- Carries the stepper motor of a syringe pump above its slide.
- Datum: lead screw axis, x pointing forward.
- Supports: two pillars of 10 mm at x = -23.6, y = ±23.6, each with an M5 screw through it.
- Motor: 42 mm square, 0.26 kg, 0.4 N m, shaft down on the screw's axis. It has four M3 threads, 4.5 mm deep, on a 31 mm square, and a pilot 22 mm across and 2 mm high.
- The motor stands on four loose 3 mm spacers, and its M3 x 10 screws come from below.
- The fitter lines the motor up with the lead screw before tightening.
- The lead screw's own bearings take the thrust, so no pumping force arrives here.
- 20 a year.

Nothing here needs more than a flat plate with holes, so it is laser-cut from 3 mm aluminium and tumbled.

The motor hangs out 23.6 mm in front of its pillars. That moment is 0.26 x 9.81 x 23.6 = 60 N mm, which a 78 mm wide plate of 3 mm carries at under 1 MPa.

The thickness also suits the screws: 3 mm of plate and 3 mm of spacer leave 4 mm of an M3 x 10 in the motor's 4.5 mm thread.

The middle hole is 23 mm. On its spacers the motor's pilot ends 1 mm above the plate, and the screw holes are 3.4 mm. The plate therefore doesn't dictate the motor's place, and the fitter can centre it on the lead screw.

The plate is 54 mm deep. It ends 3 mm in front of the motor, and at the back it leaves 3.7 mm of metal behind the pillars' 5.5 mm holes.

The part in FreeCAD (millimetres):

```python
"""Motor shelf. x = 0 is its back edge and z = 0 its underside; the lead screw's axis stands at x = 30, y = 0."""

import FreeCAD as App
import Part
from FreeCAD import Vector


def pair(x, y):
    return [(x, -y), (x, y)]


def four(x, y, about=0):
    return pair(about - x, y) + pair(about + x, y)


CLEAR = {2: 2.4, 2.5: 2.9, 3: 3.4, 4: 4.5, 5: 5.5}
NEMA_HOLES = 31
NEMA_PILOT = 22
SCREW_X = 30
NEMA23_HOLES = 47.14
PILLARS = pair(SCREW_X - NEMA23_HOLES / 2, NEMA23_HOLES / 2)
SHELF_L = 54
SHELF_W = 78
SHELF_T = 3
PUMP_MOTOR_SCREWS = four(NEMA_HOLES / 2, NEMA_HOLES / 2, SCREW_X)


def holes(spots, d):
    """Cutters for through holes of diameter d at the spots."""
    return [Part.makeCylinder(d / 2, SHELF_T + 2, Vector(x, y, -1)) for x, y in spots]


shelf = Part.makeBox(SHELF_L, SHELF_W, SHELF_T, Vector(0, -SHELF_W / 2, 0))
shelf = shelf.cut(
    holes([(SCREW_X, 0)], NEMA_PILOT + 1)
    + holes(PUMP_MOTOR_SCREWS, CLEAR[3])
    + holes(PILLARS, CLEAR[5])
)

result = shelf
Part.show(result)
```
